This plate is the floor of an eight-rotor aircraft's body and ties its four arms together. Sizes are from the craft's centre, with the nose toward -y.

- Arms lie on top at 45 degrees, with roots 24 mm wide. Each has M3 screws 54 and 75 mm out, ending in press nuts (4.2 mm holes) in this plate, and two 3 mm m6 dowels 52 mm out and 7.5 mm to each side. The dowels must stay in the plate when an arm is lifted off.
- Speed controllers stand on M3 screws at (±30, ±19). Wires from below reach their joints at x ±29.5, y ±2.4 to ±12. The boards need cooling air.
- Two M3 nose standoffs stand at (±15, -122).
- Camera cheeks 2 mm thick stand at x ±15, with tabs 12.4 mm long centred on y -103.
- Worst load: 65 N upward on one arm, 239.5 mm out.
- 500 a year.

Everything this plate holds is flat-mounted, so it is one sheet of 3 mm phenolic laminate, drilled and routed. A moulded floor would need a tool that 500 a year hardly repays.

Four lobes, 24 mm wide like the arm roots, run out to 81 mm and so back each arm past its outer screw. A narrow tongue reaches forward to the nose standoffs and camera cheeks.

The dowel holes are reamed to 2.98 mm. A drilled hole varies too much to grip a ground pin, and a loose dowel would come away with its arm. The press nuts take 4.2 mm holes.

Two windows, 10 by 29 mm, let the motor wires up to their joints, and four small slanted ones add air. The cheek slots are 14 by 2.2 mm, a little larger than the tabs.

The arm's moment is shared with the plates clamped above, so the stress here should be tested on an assembled frame.

The model, in CadQuery:

```python
"""Bottom plate."""

import math
import cadquery as cq

M3_CLEAR = 3.2
PRESS_NUT_HOLE = 4.2
DECK_T = 3
ROOT_INNER = 54
ROOT_OUTER = 75
LOBE_END = 82
ROOT_HALF = 12
DOWEL_D = 3
DOWEL_AT = (52, 7.5)
DOWEL_TIGHT = DOWEL_D - 0.02
NOSE_POST = (15, -122)
SLOT_W, CUT_R = 2.2, 1.1
CHEEK_X = 15
TAB_Y = -103
TAB_SLOT_L = 14
ESC_SCREW = (30, 19)
PHASE_PAD_X = 29.5


def on_arm(along, across, *rest):
    """A place on the rear left arm, in the body's x and y."""
    return ((along - across) * math.sqrt(0.5), (along + across) * math.sqrt(0.5), *rest)


def flipped(corners, sx=1, sy=1):
    """Mirrored corners, still in the same sense of rotation."""
    return [(sx * x, sy * y, *rest) for x, y, *rest in corners][::sx * sy]


def whole(half):
    """The half at +x and its mirror image."""
    return half + flipped([c for c in half if c[0]], -1)


def four(x, y):
    return [(x, y), (-x, y), (-x, -y), (x, -y)]


def pair(x, y):
    return [(x, y), (-x, y)]


def slot(x, y, length):
    return [(x + dx, y + dy, CUT_R) for dx, dy in four(SLOT_W / 2, length / 2)]


def both_sides(windows):
    return [flipped(w, side) for w in windows for side in (1, -1)]


def diamond(x0, x1, y0, y1, rise):
    return [(x0, y0, CUT_R), (x1, y0 + rise, CUT_R), (x1, y1 + rise, CUT_R), (x0, y1, CUT_R)]


def roundings(corners):
    """For each corner: where its arc starts, its middle and where it ends."""
    arcs = []
    for before, (x, y, radius), after in zip(corners[-1:] + corners, corners, corners[1:] + corners[:1]):
        corner = cq.Vector(x, y)
        back, ahead = (cq.Vector(*before[:2]) - corner).normalized(), (cq.Vector(*after[:2]) - corner).normalized()
        half = back.getAngle(ahead) / 2
        reach, sag = radius / math.tan(half), radius / math.sin(half) - radius
        arcs.append((corner + back * reach, corner + (back + ahead).normalized() * sag, corner + ahead * reach))
    return arcs


def outline(corners):
    """A closed wire with rounded corners."""
    arcs = roundings(corners)
    end = arcs[0][0]
    sketch = cq.Workplane("XY").moveTo(end.x, end.y)
    for start, middle, following in arcs:
        if (start - end).Length > 1e-6:
            sketch = sketch.lineTo(start.x, start.y)
        sketch = sketch.threePointArc(middle, following)
        end = following
    return sketch.close()


ROOT_SCREWS = {along: four(*on_arm(along, 0)) for along in (ROOT_INNER, ROOT_OUTER)}
ESC_SCREWS = four(*ESC_SCREW)
ARM_DOWELS = [(DOWEL_AT[0], side * DOWEL_AT[1]) for side in (1, -1)]
DOWELS = [p for dowel in ARM_DOWELS for p in four(*on_arm(*dowel))]
BOTTOM_LOBE = [on_arm(54, -ROOT_HALF, 6), on_arm(LOBE_END - 1, -ROOT_HALF, 5), on_arm(LOBE_END - 1, ROOT_HALF, 5), on_arm(56, ROOT_HALF, 3)]
BOTTOM_PLATE = whole([(0, -129, 18), (10, -124.5, 3), (13, -126.3, 3), (19.3, -126.3, 4.2), (19.3, -76, 5), (24, -70, 5), (24, -48, 3),
                      *flipped(BOTTOM_LOBE, 1, -1), (52, 0, 120), *BOTTOM_LOBE, (24, 43, 6)])
BOTTOM_WINDOWS = both_sides([[(PHASE_PAD_X + 1.5 + dx, dy, 2) for dx, dy in four(5, 14.5)], slot(CHEEK_X, TAB_Y, TAB_SLOT_L),
                             diamond(4, 14, -17, -7, 4), diamond(4, 14, 7, 17, -4)])  # the lower motors' wires and cooling air pass here
BOTTOM_HOLES = {M3_CLEAR: [*ESC_SCREWS, *pair(*NOSE_POST)], DOWEL_TIGHT: DOWELS, PRESS_NUT_HOLE: ROOT_SCREWS[ROOT_INNER] + ROOT_SCREWS[ROOT_OUTER]}

part = outline(BOTTOM_PLATE).extrude(DECK_T)
for window in BOTTOM_WINDOWS:
    part = part.cut(outline(window).extrude(DECK_T))
for diameter, places in BOTTOM_HOLES.items():
    part = part.faces(">Z").workplane(origin=(0, 0, 0)).pushPoints(places).hole(diameter)

result = part
```
